Between a gear motor's shaft and the wheel of a field rover sits a small coupling piece. It must pass torque and nothing else.

Measured inboard from the shaft's end:

- Shaft: 8 mm diameter, with a flat that leaves 7 mm, over the last 15 mm.
- Wheel side: an aluminium hexagonal socket, 14.25 across flats, from 12 mm inboard to 0.5 mm beyond the shaft's end. Its closed end keeps the piece from coming off.
- From 13 to 16 mm it turns inside a fixed ring of 18 mm bore.
- Torque 3 N m, peak 6, reversing at every turn of the rover.
- It is pushed on by hand, and the socket then goes over it blind.
- Damp is possible. Forty a year.

The shaft's flat sets the material. It is 5.3 mm wide, and torque presses on one half of it at a time. Over 15 mm, 6 N m gives a peak pressure of 3 x 6000 / (2.65² x 15) = 171 MPa, reversing. Aluminium would soon be hammered loose; C45 steel has ample strength. Zinc plating deals with the damp.

Hexagon bar of 14 mm is stock, so the flats need no machining: saw, face, chamfer, drill, and broach the D. The bar's size leaves the wanted 0.25 mm of float in the socket.

The length is 15 mm, the whole flat. The bore is 8.04 with its flat 3.02 from the centre, a close sliding fit that goes on by hand with little backlash. At least 2.98 mm of wall remains.

Both ends are chamfered across the corners, which guides the socket on. The corners measure 16.2, so 0.9 mm stays free all round inside the fixed ring.

The part in CadQuery (millimetres):

```python
"""Drive dog. Its bore has the motor shaft's flat, toward +x."""

import math
import cadquery as cq

DOG_AF = 14
DOG_FIT = 0.04
SHAFT_D = 8
SHAFT_FLAT = 7
SHAFT_CUT = 15

DOG_CORNER = DOG_AF / 2 / math.cos(math.pi / 6)
DOG_R = DOG_CORNER + 0.2
DOG_EDGE = 1.2

# A round blank with its outer edges broken
blank = (
    cq.Workplane("XZ")
    .polyline([
        (0, SHAFT_CUT),
        (DOG_R - DOG_EDGE, SHAFT_CUT),
        (DOG_R, SHAFT_CUT - DOG_EDGE),
        (DOG_R, DOG_EDGE),
        (DOG_R - DOG_EDGE, 0),
        (0, 0),
    ])
    .close()
    .revolve(360, (0, 0, 0), (0, 1, 0))
)
hexagon = cq.Workplane("XY").polygon(6, 2 * DOG_CORNER).extrude(SHAFT_CUT)

# The bore, with the shaft's flat
flat = (
    cq.Workplane("XY")
    .box(SHAFT_D, 2 * SHAFT_D, SHAFT_CUT, centered=(False, True, False))
    .translate((SHAFT_FLAT - (SHAFT_D - DOG_FIT) / 2, 0, 0))
)
bore = cq.Workplane("XY").circle((SHAFT_D + DOG_FIT) / 2).extrude(SHAFT_CUT).cut(flat)

result = blank.intersect(hexagon).cut(bore)
```
